This is the upper weather cover of a quadcopter with arms on its diagonals; 100 are needed a year, for dust, spray and -10 to +50 °C, and an inner frame takes all flight loads. From the centre of the flat seam, z up, it meets a lower half whose 6 mm flange is 230 mm across the flat sides, about 37 mm across the arms' necks and 62 mm across round motor pads at radius 350, where four 32 mm bosses rise to z 27.5. A battery tray, 158 x 100 mm with an 84 x 132 mm cross wing, must pass through the top; at radius 316 on each arm, where the skin climbs to the pad, a motor plug goes down through a grommet made for a 16 x 8 mm hole in a flat 1 to 1.5 mm panel; M3 screws enter the ±y walls at z 41 (a lid) and the +x wall at y ±19, z 23 (an antenna).

With no flight load to carry, the cover can be thin: polycarbonate, vacuum-formed to 1.2 mm. A raised tool makes the inside the exact face, and that is the face that must clear the frame. Walls lean 6° to release.

The pads' tops lie at z 27, so the bosses stand 0.5 mm proud, in 32.3 mm holes that also locate the shell. The hatch is 168 mm square with 45 mm corners, which leaves the tray 5 mm at each end.

Each arm's skin climbs to its pad at 45°. A slot routed straight down through that slope would be 11.3 mm long instead of 8, so the tool forms a level ledge at z 18 and the 16 x 8 mm slot goes through it square. The router cuts everything from above; only the four side holes need a drill jig.

The part in CadQuery (millimetres):

```python
"""Upper shell. Its origin is the middle of the seam. The four motor mounts locate it."""

import math
import cadquery as cq

ARM = 350  # centre to rotor axis
ARMS = (-45, 45, 135, 225)  # headings of arms 1 to 4; rotors 1 and 3 turn anticlockwise, 2 and 4 clockwise
WALL = 1.2  # formed over raised tools, so that the inside, which meets the frame, is the exact face
DRAFT = 6
FLANGE = 6
ROOT_R = 2  # between wall and flange
TOP_EDGE_R = 5
WAIST, WAIST_HALF = 109, 29  # centre to the flat side wall, and half of that flat
ARM_EDGE = [(120, 38), (1350, 5.5)]  # from the waist to the neck
PAD_R, PAD_TOP = 25, 27
DOME = 71
TOP = [(700, -4.5), (115, -34.5), (150, 9), (95, 25), (1650, 4.5)]  # from the crown to the neck
RAMP_FOOT_R, RAMP_SLOPE, RAMP_CREST_R = 8, 45, 7  # from the neck up to the pad
HATCH, HATCH_R = 168, 45
LEAD_U = 316
LEAD_SLOT = (8, 16)
LEDGE_Z, LEDGE = 18, (20, 28)  # a level ledge in the ramp seats that grommet: its height, and its size at the seam
NICHE_U, NICHE_D = 305, 36.5  # the ledge runs on into a round niche
LEDGE_EDGE_R, LEDGE_ROOT_R, LEDGE_CAP, LEDGE_CAP_R = 2.7, 1, 2, 1.5  # the niche's floor takes the cap off, so that the seat is one face
CANOPY_SCREW_Z = 41
CANOPY_SCREWS = (-90, 90)
RIVET_NUT_HOLE = 5
M3_CLEAR = 3.4
MOUNT_BOSS_D = 32
MOUNT_PLAY = 0.3
SHELF_SCREW_Y, SHELF_SCREW_Z = 19, 23
LEAN = math.radians(DRAFT)


def way(degrees):
    return cq.Vector(math.cos(math.radians(degrees)), math.sin(math.radians(degrees)), 0)


def walk(start, heading, steps, out=0.0):
    """Tangent arcs and straights from start, moved to their left by out."""
    edges, here = [], cq.Vector(start) + way(heading + 90) * out
    for size, turn in steps:
        if turn:
            chord = 2 * (size - out * math.copysign(1, turn)) * way(abs(turn) / 2).y
            there = here + way(heading + turn / 2) * chord
            edges.append(cq.Edge.makeTangentArc(here, way(heading), there))
        else:
            there = here + way(heading) * size
            edges.append(cq.Edge.makeLine(here, there))
        here, heading = there, heading + turn
    return edges


def arm_side():
    """From the middle of the waist to the pad, which the neck's arc meets at a tangent."""
    steps = [(WAIST_HALF, 0), *ARM_EDGE]
    heading = sum(turn for _, turn in steps) - 45
    neck = walk(way(45) * WAIST, -45, steps)[-1].endPoint() - cq.Vector(ARM, 0, 0)
    radius = (neck.Length**2 - PAD_R**2) / (2 * (PAD_R - neck.dot(way(heading + 90))))
    centre = neck + way(heading + 90) * radius
    return [*steps, (radius, math.degrees(math.atan2(centre.y, centre.x)) - 90 - heading)]


def plan(out, z=0, heading=45):
    """The outline of the walls where they meet the flange, grown by out."""
    waist, *side = walk(way(45) * WAIST, -45, arm_side(), out)
    end = side[-1].endPoint()
    pad = cq.Edge.makeThreePointArc(end, cq.Vector(ARM + PAD_R + out, 0, 0), cq.Vector(end.x, -end.y, 0))
    flat = cq.Edge.makeLine(waist.startPoint() * 2 - waist.endPoint(), waist.endPoint())
    arm = [flat, *side, pad, *(e.mirror("XZ") for e in side[::-1])]
    return cq.Wire.assembleEdges(
        [
            e.rotate(cq.Vector(0, 0, 0), cq.Vector(0, 0, 1), heading - 90 * k).translate(cq.Vector(0, 0, z))
            for k in range(4)
            for e in arm
        ]
    )


def inset(z):
    """How far the draft has drawn the wall in at z."""
    return (z - WALL) * math.tan(LEAN)


def profile(out):
    """The section along an arm, over the top, grown by out."""
    steps = [*TOP, (RAMP_FOOT_R, RAMP_SLOPE - sum(turn for _, turn in TOP))]
    rise = PAD_TOP - walk((0, DOME), 0, steps)[-1].endPoint().y - RAMP_CREST_R * (1 - way(RAMP_SLOPE).x)
    steps += [(rise / way(RAMP_SLOPE).y, 0), (RAMP_CREST_R, -RAMP_SLOPE), (4 * PAD_R, 0)]
    return walk((0, DOME), 0, steps, out)


def spun(out):
    edges = profile(out)
    first, last = edges[0].startPoint(), edges[-1].endPoint()
    rest = cq.Wire.makePolygon([last, cq.Vector(last.x, -5, 0), cq.Vector(0, -5, 0), first])
    section = cq.Wire.assembleEdges([*edges, *rest.Edges()]).rotate(cq.Vector(0, 0, 0), cq.Vector(1, 0, 0), 90)
    solid = cq.Solid.revolve(section, [], 360, cq.Vector(0, 0, 0), cq.Vector(0, 0, 1))
    return solid.rotate(cq.Vector(0, 0, 0), cq.Vector(0, 0, 1), 45)


def hull(out):
    """Drafted walls, cut off by the revolved top, with a blend between them."""
    walls = cq.Solid.makeLoft([plan(out / math.cos(LEAN) - inset(z), z) for z in (-4, DOME + 7)], True)
    return (
        cq.Workplane(obj=walls)
        .intersect(cq.Workplane(obj=spun(out)))
        .faces()
        .filter(lambda f: abs(abs(f.normalAt().normalized().z) - math.sin(LEAN)) < 1e-3)
        .edges()
        .filter(lambda e: e.BoundingBox().zmin > 0)
        .fillet(TOP_EDGE_R + out)
    )


def on_arms(u):
    """The places at u on all four arms."""
    return [
        cq.Location(cq.Vector(0, 0, 0), cq.Vector(0, 0, 1), heading) * cq.Location(cq.Vector(u, 0, 0))
        for heading in ARMS
    ]


def blend(body, before, feature, r):
    """Fillet the edges of body along which the faces of feature cross those of before."""
    surfaces = [cq.Compound.makeCompound(shape.Faces()) for shape in (feature, before.val())]

    def crossing(edge):
        middle = cq.Vertex.makeVertex(*edge.positionAt(0.5).toTuple())
        return all(middle.distance(surface) < 0.01 for surface in surfaces)

    return body.edges().filter(crossing).fillet(r)


def with_ledges(top, out):
    """The upper hull with a level seat for each lead grommet, half proud of the ramp and half sunk in it, grown by out."""
    level, grow, edge_r, root_r = LEDGE_Z + out, out / math.cos(LEAN), LEDGE_EDGE_R + out, LEDGE_ROOT_R - out
    ledge = (
        cq.Workplane("XY")
        .slot2D(LEDGE[1] + 2 * grow, LEDGE[0] + 2 * grow, 90)
        .extrude(level + LEDGE_CAP, taper=DRAFT)
        .faces(">Z")
        .edges()
        .fillet(LEDGE_CAP_R)
    )
    foot_r, rim_r = (NICHE_D / 2 - grow + (out + h) * math.tan(LEAN) for h in (0, PAD_TOP))
    niche = (
        cq.Workplane(obj=cq.Solid.makeCone(foot_r, rim_r, PAD_TOP, cq.Vector(0, 0, level), cq.Vector(0, 0, 1)))
        .rotate((0, 0, 0), (0, 0, 1), 180)
        .faces("<Z")
        .edges()
        .fillet(root_r)
    )
    ledges = cq.Compound.makeCompound([ledge.val().moved(place) for place in on_arms(LEAD_U)])
    niches = cq.Compound.makeCompound([niche.val().moved(place) for place in on_arms(NICHE_U)])
    body = blend(top.union(ledges), top, ledges, root_r)
    return blend(body.cut(niches), body, niches, edge_r)


def skin(out, plate=2 * ARM):
    """One face of the shell, as a solid on a square plate: the outside (out 0) or the inside (out -WALL)."""
    level = WALL + out
    base = cq.Workplane("XY", origin=(0, 0, level)).rect(plate, plate).extrude(-(10 - 2 * out))
    body = with_ledges(hull(out), out).union(base)
    flange = body.faces(cq.selectors.NearestToPointSelector((0, 0, level))).val()
    return body.newObject([e for wire in flange.innerWires() for e in wire.Edges()]).fillet(ROOT_R - out)


def on_wall(heading, z):
    """The plane of the flat side wall that faces heading, z from the seam; its normal points outward."""
    normal = way(heading) * math.cos(LEAN) + cq.Vector(0, 0, math.sin(LEAN))
    return cq.Plane(way(heading) * (WAIST - inset(z)) + cq.Vector(0, 0, z), way(heading + 90), normal)


outline = cq.Solid.extrudeLinear(plan(FLANGE, -2 * WALL), [], cq.Vector(0, 0, 2 * DOME))
shell = skin(0).cut(skin(-WALL, 2 * ARM + 20)).intersect(cq.Workplane(obj=outline))

openings = cq.Workplane("XY", origin=(0, 0, 2 * ROOT_R + WALL))
shell = (
    shell.cut(openings.rect(HATCH, HATCH).extrude(DOME).edges("|Z").fillet(HATCH_R))
    .cut(
        cq.Workplane("XY", origin=(0, 0, 2 * ROOT_R + WALL))
        .pushPoints(on_arms(ARM))
        .circle((MOUNT_BOSS_D + MOUNT_PLAY) / 2)
        .extrude(DOME)
    )
    .cut(
        cq.Workplane("XY", origin=(0, 0, 2 * ROOT_R + WALL))
        .pushPoints(on_arms(LEAD_U))
        .slot2D(LEAD_SLOT[1], LEAD_SLOT[0], 90)
        .extrude(DOME)
    )
)

for heading in CANOPY_SCREWS:
    shell = shell.cut(
        cq.Workplane(on_wall(heading, CANOPY_SCREW_Z)).circle(RIVET_NUT_HOLE / 2).extrude(2 * WALL, both=True)
    )
shell = shell.cut(
    cq.Workplane(on_wall(0, SHELF_SCREW_Z))
    .pushPoints([(-SHELF_SCREW_Y, 0), (SHELF_SCREW_Y, 0)])
    .circle(M3_CLEAR / 2)
    .extrude(2 * WALL, both=True)
)

result = shell
```
